- Hangs from a linear guide block and holds a sprung leg, whose roller follows the rail's gauge face.
- Coordinates: y outward from the middle of the rail head, z up from 20 mm below the rail top.
- Top: a plate with two M5 screws at y = −74 and −50 rests on it at z = 303.
- Tie beam: butts against one face, with M5 threads at y = −97, z = 255 and 275.
- Leg housing: seats against an edge at y = −79, from z = 105 to 169, with M5 threads at z = 115 and 159. Its 12.1 mm wide groove laps the arm's faces by 4 mm.
- The leg's crosshead slides above the housing, from y = −103 to −35. It straddles the arm with a 12.4 mm wide slot, open from y = −103 to −65. The arm stops its top at z = 238. A 6 mm latch pin at y = −91 holds the leg up with the pin at z = 228.
- A fixed 8 mm stop pin at z = 260 limits the arm's travel. In the arm it moves from y = −43 to −76.
- An end plate stands 16 mm from the arm's mid-plane.
- Worst load: 95 N along the track at z = 44.
- 40 a year.

Every interface lies in one upright plane, so the arm is a flat profile milled from 15 mm 6061 plate, with its holes made in a jig. Its faces are milled to 12 mm, +0/−0.1, because rolled 12 mm plate can be too thick for the housing's groove. It leaves 10 mm to the end plate.

The shape is a hook. A 30 mm wide leg carries the housing, and the throat above it, at z = 238, is the crosshead's upper stop.

The load along the track bends the arm across its thickness. The weakest place is the latch hole: 95 N × 185 mm = 17.6 N m on 516 mm³, or 34 MPa.

That hole is 8.5 mm wide for a 6 mm pin, and its lower edge is where the pin rests. The extra width lies above, so the pin drops in while the leg is pulled slightly higher. The stop slot is 10 mm wide and 41 mm long, which gives the 8 mm pin its 33 mm of travel.

All holes go through or lie on the mid-plane, so one arm serves both hands.

CAD program (CadQuery, mm):

```python
"""Guide arm."""

import cadquery as cq

SIDES = (-1, 1)
ENDS = (-1, 1)
PITCH = {3: 0.5, 4: 0.7, 5: 0.8, 6: 1, 8: 1.25, 10: 1.5, 12: 1.75}
TAP_DRILL = {3: 2.5, 4: 3.3, 5: 4.2, 6: 5, 8: 6.8, 10: 8.5}
CLEARANCE = {3: 3.4, 4: 4.5, 5: 5.5, 6: 6.6, 8: 9}
PIN_D = 6

SMALL_PROFILE = 20
LATCHED_IN, FLOAT = 6, (-1, 32)  # how far inward the arm is latched when not in use, and its travel from there
OVERLIFT = 2
SLIDE_Z = 290
GUIDE_H = 13
STOP_Y = -50
STOP_Z = 260
SHOULDER_D = 8
FLOAT_BLOCK_Y = -62
ARM_T = 12
ARM_W = 30
ARM_SCREW_Y = 12
ARM_PLATE_W = 40
ARM_TOP, ARM_END_Z, ARM_HEAD_Y, STOP_SLOT_W = SLIDE_Z + GUIDE_H, 105, (-109, -28), 10
TIE_BEAM_Y = -97
TIE_BEAM_Z = 265
GUIDE_LIFT = 41
GUIDE_ROD_D = 12
GUIDE_BUSH = (GUIDE_ROD_D, 21, 30)  # LM12UU
HOUSING_FLOOR = 4
HOUSING_SCREW_PITCH = 44
HOUSING_TOP = ARM_END_Z + HOUSING_FLOOR + 2 * GUIDE_BUSH[2]
BUFFER_H = 10
CROSSHEAD_Z = HOUSING_TOP + BUFFER_H
CROSSHEAD_H = 16
GUIDE_LATCH_Y = -91
GUIDE_LATCH_D = 8.5
CROSSHEAD_MID, ARM_THROAT_Z = CROSSHEAD_Z + CROSSHEAD_H / 2, CROSSHEAD_Z + CROSSHEAD_H + GUIDE_LIFT + OVERLIFT
ARM_LEG_Y = (ARM_HEAD_Y[0], ARM_HEAD_Y[0] + ARM_W)
# a third number rounds that corner
GUIDE_ARM_SIDE = [(FLOAT_BLOCK_Y + ARM_PLATE_W / 2, ARM_TOP), (FLOAT_BLOCK_Y - ARM_PLATE_W / 2, ARM_TOP), (ARM_HEAD_Y[0], TIE_BEAM_Z + 25, 6), (ARM_LEG_Y[0], ARM_END_Z, 3),
                  (ARM_LEG_Y[1], ARM_END_Z), (ARM_LEG_Y[1], ARM_THROAT_Z, 7), (ARM_HEAD_Y[1], ARM_THROAT_Z, 3), (ARM_HEAD_Y[1], STOP_Z + 10, 40)]
STOP_SLOT_Y = [STOP_Y + LATCHED_IN - travel + e * (STOP_SLOT_W - SHOULDER_D) / 2 for travel, e in zip(FLOAT, ENDS)]
HOUSING_SCREWS_Z = [(ARM_END_Z + HOUSING_TOP + e * HOUSING_SCREW_PITCH) / 2 for e in ENDS]

arm = (
    cq.Workplane("YZ", origin=(-ARM_T / 2, 0, 0))
    .polyline([p[:2] for p in GUIDE_ARM_SIDE])
    .close()
    .extrude(ARM_T)
)
for y, z, radius in (p for p in GUIDE_ARM_SIDE if len(p) == 3):
    arm = arm.edges(cq.selectors.NearestToPointSelector((0, y, z))).fillet(radius)

stop_slot = (
    cq.Workplane("YZ")
    .center(sum(STOP_SLOT_Y) / 2, STOP_Z)
    .slot2D(STOP_SLOT_Y[0] - STOP_SLOT_Y[1] + STOP_SLOT_W, STOP_SLOT_W)
    .extrude(ARM_T, both=True)
)
arm = arm.cut(stop_slot)

face = cq.Workplane("YZ", origin=(ARM_T / 2, 0, 0))
top = cq.Workplane("XY", origin=(0, FLOAT_BLOCK_Y, ARM_TOP))
leg = cq.Workplane("XZ", origin=(0, ARM_LEG_Y[0], 0))
arm_screws = [(0, s * ARM_SCREW_Y) for s in SIDES]

arm = (
    arm.copyWorkplane(face)
    .pushPoints([(TIE_BEAM_Y, TIE_BEAM_Z + e * SMALL_PROFILE / 2) for e in ENDS])
    .hole(CLEARANCE[5], ARM_T)
    .copyWorkplane(face)
    .pushPoints([(GUIDE_LATCH_Y, CROSSHEAD_MID + GUIDE_LIFT + (GUIDE_LATCH_D - PIN_D) / 2)])
    .hole(GUIDE_LATCH_D, ARM_T)
    .copyWorkplane(top)
    .pushPoints(arm_screws)
    .hole(5, 12)
    .copyWorkplane(top)
    .pushPoints(arm_screws)
    .hole(TAP_DRILL[5], 12 + 3 * PITCH[5])
    .copyWorkplane(leg)
    .pushPoints([(0, z) for z in HOUSING_SCREWS_Z])
    .hole(CLEARANCE[5], ARM_W)
)

result = arm
```
